In each of a breaker's three vacuum bottles this contact stands still while a moving one closes on it, face to face. A copper stem of 25 mm diameter carries it from behind, centred by a spigot of 13.94 mm diameter and 3 mm length; a coaxial metal shield of 60 mm bore surrounds it, and the moving contact stands 9 mm away when open. It carries 630 A under a force of 2,000 N, makes on 50 kA peak, and breaks 20 kA, whose arc must be kept moving; over 10,000 operations it must not weld, and 9,000 are needed a year.

Welding and arc wear decide the material: copper-chromium, pressed and sintered with its slots, then turned on the faces and rim. Pressing gives the slots without cutting a hard, costly alloy.

The disc is 48 in diameter, which leaves 6 to the shield. It is 8 thick, so 3.5 remain between the 3 mm recess for the stem's spigot and the 1.5 mm hollow in the face.

Four slots, 2.5 wide, run in from the rim on a slant. The current in each petal must then flow partly round the disc, and its field drives the arc along the rim. The slots stop 13.6 from the centre, just outside the stem's 12.5 radius, so none opens under the brazed joint. Both rims have a radius of 2 to ease the electric field across the open gap, and the mouth of the hollow has one of 1.

With a flat face the pair could part last at its middle, where no slot turns the current and the 20 kA arc can stand still and melt it. So a hollow is turned in the middle of the face, 28 in diameter and 1.5 deep, which reaches the slots' inner ends. Between its rounded mouth and the rim's radius the pair touches only on the slotted ring, from 30 to 44 in diameter. The designer of the moving contact is asked for the same hollow, with the same mouth, so that the two middles stand 3 apart when the rings touch.

The part in CadQuery (millimetres):

```python
"""Contact. Its face is at z = 0."""

import cadquery as cq

CONTACT_D = 48
CONTACT_T = 8
CONTACT_SPIGOT = (14, 3)
CONTACT_HOLLOW = (28, 1.5)  # in the face, out to the slots' inner ends
CONTACT_SLOTS = 4
CONTACT_SLOT = (28, 2.5)
CONTACT_SLOT_AT = (16, 14.5)


def contact_blank():
    """The slots, which drive the arc round the rim, are pressed in."""
    blank = cq.Workplane("XY").circle(CONTACT_D / 2).extrude(CONTACT_T).edges("%CIRCLE").fillet(2)
    # The hollow is turned, so that the pair touches and parts only on the slotted ring
    blank = blank.faces("<Z").workplane(origin=(0, 0, 0)).hole(*CONTACT_HOLLOW)
    blank = blank.faces("<Z").edges(cq.selectors.RadiusNthSelector(0)).fillet(1)
    slot = cq.Workplane("XY").center(*CONTACT_SLOT_AT).slot2D(*CONTACT_SLOT).extrude(CONTACT_T)
    for i in range(CONTACT_SLOTS):
        blank = blank.cut(slot.rotate((0, 0, 0), (0, 0, 1), i * 360 / CONTACT_SLOTS))
    return blank


contact = (
    contact_blank()
    .faces(">Z")
    .workplane(origin=(0, 0, CONTACT_T))
    .hole(*CONTACT_SPIGOT)
)

result = contact
```
